A robot's head needs a cap over its sensors: the highest and most visible piece, glossy and dark.

Zero is the top face of the sensor deck, on the head's centre line; y back, z up.
- Lidar: 64 square, 34 tall, centred at y −13.
- Depth camera in the brow: lenses at x ±25, y −90, z 1, looking 25° down with a view of 87 × 58°. Nothing may enter that view.
- Head frame: its outer skin ends at z −13.3. Above that a lip stands up to z 27, set 2.2 inside the head's outer surface, for the cap to slip over.
- Two posts rise to z 50 at x ±9, y 37. Screws of 2.9 come up through them.
- Side bands adjoin along the brow line.
- It has to stand knocks from door frames. Yearly need: 200.

Gloss without paint points to a moulding from a polished tool, coloured right through. Polycarbonate takes the knocks.

The wall follows from the head frame's lip: 2.2 less 0.3 of play is 1.9. The cap slips over the lip and carries on the line of the head, with a gap of 0.3 to the side bands.

It goes on from above and is held from below. Two bosses hang from the roof down to the posts at z 50, cored 11 deep for the thread-forming screws, so no screw shows on top. The roof rises to about z 70, well over the lidar.

In front the lower edge is arched along the line of the face opening, so that the camera looks out under it. A straight edge at z −13 would hang across the lenses' view. The plain line of the opening would still cut about 2 into the view's upper corners, near x 40. So the arch is raised by 3 between x 35 and 45 on each side, and blended into the rest of its line. That leaves about 1 between the edge and the view, and nothing of the cap enters it.

CAD program (CadQuery, mm):

```python
"""Visor. The brief's zero, the top face of the sensor deck, lies at z = 788 (ATTIC_Z) here; x and y are the same."""

import math
import cadquery as cq

SEAM = 0.3  # the gap to the side bands, and the play over the head frame's lip
WALL = 2.2
DRAFT = math.tan(math.radians(0.6))
BOSS_D, PILOT_D = 6.2, 2.3  # for thread-forming screws
SKULL = (
    (627, 8, -82, -64, 2), (632, 24, -93, -36, 2.3), (645, 40, -100, 10, 2.8), (675, 58, -108, 56, 3.2), (715, 75, -116, 73, 3),
    (765, 85, -121, 83, 2.7), (800, 80, -115, 82, 2.45), (830, 65, -88, 71, 2.2), (850, 39, -50, 47, 2), (857, 18, -23, 23, 2),
    (858.5, 3, -3, 5, 2),
)
BROW_LINE = [(-76, 620), (-85, 690, 100), (-84, 776, 60), (-38, 818, 60), (110, 850)]
ATTIC_Z = 788
VISOR_Z = 775


def outline(points):
    """The wire through corners (u, v) or (u, v, radius)."""
    face = cq.Face.makeFromWires(cq.Wire.makePolygon([cq.Vector(*p[:2]) for p in points], close=True))
    for u, v, *radius in points:
        if radius:
            corner = min(face.Vertices(), key=lambda p: (p.Center() - cq.Vector(u, v)).Length)
            face = face.fillet2D(radius[0], [corner])
    return face.outerWire()


def smooth_loop(points):
    """A closed spline through evenly weighted points."""
    return cq.Wire.assembleEdges([cq.Edge.makeSpline(points, periodic=True, parameters=list(range(len(points) + 1)))])


def evened(rows, count=22):
    """Rows at even steps, on curves through the given ones that never overshoot them."""
    steps = [math.hypot(b[0] - a[0], max(abs(v - u) for u, v in zip(a[1:4], b[1:4]))) for a, b in zip(rows, rows[1:])]
    rates = [[(v - u) / h for u, v in zip(a, b)] for a, b, h in zip(rows, rows[1:], steps)]
    slopes = [rates[0], *([2 * p * q / (p + q) if p * q > 0 else 0 for p, q in zip(a, b)] for a, b in zip(rates, rates[1:])), rates[-1]]
    for i in range(count):
        s, k = i * sum(steps) / (count - 1), 0
        while k < len(steps) - 1 and s > steps[k]:
            s, k = s - steps[k], k + 1
        t, h = s / steps[k], steps[k]
        yield [(1 + 2 * t) * (1 - t) ** 2 * a + t * (1 - t) ** 2 * h * p + t * t * (3 - 2 * t) * b + t * t * (t - 1) * h * q
               for a, b, p, q in zip(rows[k], rows[k + 1], slopes[k], slopes[k + 1])]


def section(z, half, front, back, fullness, count=28):
    """Points round one row."""
    middle, deep = (front + back) / 2, (back - front) / 2
    for k in range(count):
        turn = 2 * math.pi * (k + 3.5) / count
        c, s = math.cos(turn), math.sin(turn)
        reach = (abs(c) ** fullness + abs(s) ** fullness) ** (-1 / fullness)
        yield cq.Vector(reach * c * half, middle + reach * s * deep, z)


def skin(rows, inset=0.0):
    """The smooth solid lofted through rows, or the one that lies inset below its surface."""
    grid, wires = [list(section(*row)) for row in evened(rows)], []
    for i, ring in enumerate(grid):
        below, above = grid[max(i - 1, 0)], grid[min(i + 1, len(grid) - 1)]
        points = [p - (ring[(k + 1) % len(ring)] - ring[k - 1]).cross(above[k] - below[k]).normalized() * inset for k, p in enumerate(ring)]
        if i in (0, len(grid) - 1):
            level = sum(p.z for p in points) / len(points)
            points = [cq.Vector(p.x, p.y, level) for p in points]
        wires.append(smooth_loop(points))
    return cq.Solid.makeLoft(wires)


def face_opening():
    """A funnel: wide and arched at the face, narrower behind it."""
    outer = [(0, 635), (31, 651), (54, 695), (67, 755), (51, 792), (0, 805)]
    inner = [(0, 640), (29, 654), (50, 694), (58, 742), (45, 768), (0, 772)]
    wires = []
    for half, y in ((outer, -126), (inner, -72), (inner, -45)):
        loop = [*half, *[(-x, z) for x, z in half[-2:0:-1]]]
        wires.append(smooth_loop([cq.Vector(x, y, z) for x, z in loop]))
    return cq.Solid.makeLoft(wires, True)


def arch_rise():
    """Raises the arch by 3 between x 35 and 45 on each side, clear of the camera's view; it slopes back like the funnel."""
    half = [(54, 789), (49.5, 792.9, 20), (45, 798.3, 8), (35, 802, 20), (0, 803)]  # x, z, corner radius at y = -126
    wire = outline([*half, *[(-x, *rest) for x, *rest in half[-2::-1]]])
    plane = cq.Plane.named("XZ", origin=(0, -126, 0))
    return cq.Solid.extrudeLinear(wire.moved(plane.location), [], cq.Vector(0, 30, -15))


def crown():
    """All that lies above and before the side bands, clear of them by the seam."""
    wire = outline([*BROW_LINE, (110, 880), (-140, 880), (-140, 620)]).offset2D(-SEAM)[0]
    plane = cq.Plane.named("YZ", origin=(-90, 0, 0))
    return cq.Solid.extrudeLinear(wire.moved(plane.location), [], cq.Vector(180, 0, 0))


def at_screws(solid):
    """The solid at each of the visor's screws, standing on the joint face."""
    return (
        cq.Workplane("XY", origin=(0, 0, ATTIC_Z + 50))
        .pushPoints([(side * 9, 37) for side in (-1, 1)])
        .eachpoint(lambda loc: solid.moved(loc), True)
    )


# Drafted bosses, and the cores for the thread-forming screws
bosses = at_screws(cq.Solid.makeCone(BOSS_D / 2, BOSS_D / 2 + DRAFT * 90, 90))
pilots = at_screws(cq.Solid.makeCone(PILOT_D / 2, PILOT_D / 2 - DRAFT * 11, 11))

below = cq.Workplane("XY").workplane(offset=600).rect(300, 300).extrude(VISOR_Z - 600)
cavity = cq.Workplane(obj=skin(SKULL, WALL - SEAM)).cut(bosses)

result = (
    cq.Workplane(obj=skin(SKULL))
    .intersect(cq.Workplane(obj=crown()))
    .cut(below)
    .cut(cavity)
    .cut(cq.Workplane(obj=face_opening()))
    .cut(cq.Workplane(obj=arch_rise()))
    .cut(pilots)
)
```
